At the front of a robot's wheel rocker, a vertical M10 bolt sets the spring that presses the wheel down. Design the seat that holds this bolt. From the bolt's axis, the rocker's 10 mm plate has its face 22 mm to one side, and a frame wall stands 25 mm to the other. The bolt pushes the seat down with up to 280 N. When the robot is lifted, the seat's underside lands on a rubber buffer 25 mm across, centred 57 mm ahead of the bolt, with roughly 150 N. A motor begins 58 mm behind the bolt, and the screw heads of its gearbox stand on the rocker's face from 32 mm behind the bolt, at the seat's height. It works indoors and is made 300 times a year, for left and right rockers.

One flat plate can do both jobs, holding the bolt and meeting the buffer. I cut it from 8 mm mild steel by laser and weld its long edge to the rocker.

It is 42 mm wide, from the rocker's face to 5 mm short of the frame wall. It is 92 mm long and reaches 72 mm ahead of the bolt, so the buffer's edge at 69.5 mm still lands fully on it.

Strength doesn't set the thickness: 280 N at 22 mm from the weld gives 6,160 / 981 = 6 MPa. The thread does. Eight millimetres hold enough of an M10 thread for 280 N, and a lock nut underneath secures the setting. A flat plate can be turned over, so the same piece serves left and right.

CAD program (OpenSCAD, mm):

```openscad
// Nose pad. The spring's adjusting bolt stands at the origin.

$fn = 96;

PAD_T = 8;
ROCKER_X = 207;
ROCKER_T = 10;
COIL_X = 180;
COIL_Y = -88;
NOSE_X = 160;
NOSE_Y = [-160, -68];
eps = 0.01;

// A closed outline with rounded corners.
module outline(size, radius) {
    offset(r = radius) offset(delta = -radius) square(size);
}

difference() {
    linear_extrude(PAD_T)
        translate([NOSE_X - COIL_X, NOSE_Y[0] - COIL_Y])
            outline([ROCKER_X - ROCKER_T / 2 - NOSE_X, NOSE_Y[1] - NOSE_Y[0]], 2);
    translate([0, 0, -eps]) cylinder(d = 10, h = PAD_T + 2 * eps);
}
```
